Under the spill dish of a thermal cycler, damp air has to be kept away from two groups of thermoelectric modules that stand on one flat heat sink. From the sink's centre (mm), the dish has a rectangular wall round each group, centred at x ±45, 80.6 × 126 inside and 1.6 thick, whose lower edge stops 2 mm above the sink, and a square 7 mm shoulder at the same height round a 4.8 mm screw boss in the middle. Eight more bosses, 7 mm across, stand on the sink at x 0 and ±93, y 0 and ±70; thin sensor leads cross beneath the walls, eight 1.6 mm power leads lie on the joint in notches 1.6 mm wide and high in the lower edges of the front and rear walls, at x ±15 and ±75, the sink may reach 85 °C, and the yearly need is 3,000.

Two walls and a boss must be sealed to one flat face, with leads crossing the joint. Soft foam closes round the thin leads and presses the thick ones up into their notches, and a flat outline can be cut with a steel-rule die. It has to be closed-cell silicone foam: open cells would let the damp air through, and silicone stands the sink's 85 °C.

The foam alone does not seal the thick leads. A round lead leaves the two upper corners of its notch open, about 0.14 mm² each, and the foam cannot get past the lead to fill them. So a dab of neutral-cure silicone sealant must go on each of the eight leads, where the wall comes down on it, just before the dish is fitted.

One sheet serves both groups, so there is a single piece to place. It is 3 mm thick, and the dish squeezes it to 2 mm, by a third.

The outside is 177.6 × 132 mm. That reaches past the walls on all sides, yet stays 0.7 mm clear of the screw bosses at the sides and 0.5 mm at the front and rear. A boss that landed on foam would hold the dish too high.

Each of the two windows is 80.6 × 120.6 mm. The strip left between them is 9.4 mm wide and lies under both inner walls. In its middle a 5 mm hole lets the boss through to the sink, while the shoulder presses on the foam round it.

CAD program (build123d, mm):

```python
"""Pan gasket."""

from build123d import *

BLOCKS = (-45, 45)
FLANGE = (80, 120)
GASKET_T = 3


def grown(size, by):
    return [v + 2 * by for v in size]


def pad(size, r, z0, z1, taper=0, spots=((0, 0),), mode=Mode.ADD, on=Plane.XY):
    """Rectangles with round corners, drawn at z0, that run to z1 and narrow by the taper."""
    with BuildSketch(on.offset(z0)) as s:
        with Locations(*spots):
            RectangleRounded(*size, r) if r else Rectangle(*size)
    extrude(s.sketch, abs(z1 - z0), dir=on.z_dir * (z1 - z0), taper=taper, mode=mode)


def window(size, r, z0, z1, taper=0, spots=((0, 0),), on=Plane.XY):
    pad(size, r, z0, z1, taper, spots, Mode.SUBTRACT, on)


PLACES = [(x, 0) for x in BLOCKS]

with BuildPart() as p:
    pad((177.6, 132), 2, 0, GASKET_T)
    window(grown(FLANGE, 0.3), 0.5, 0, GASKET_T, spots=PLACES)
    window((5, 5), 2, 0, GASKET_T)

result = p.part
```
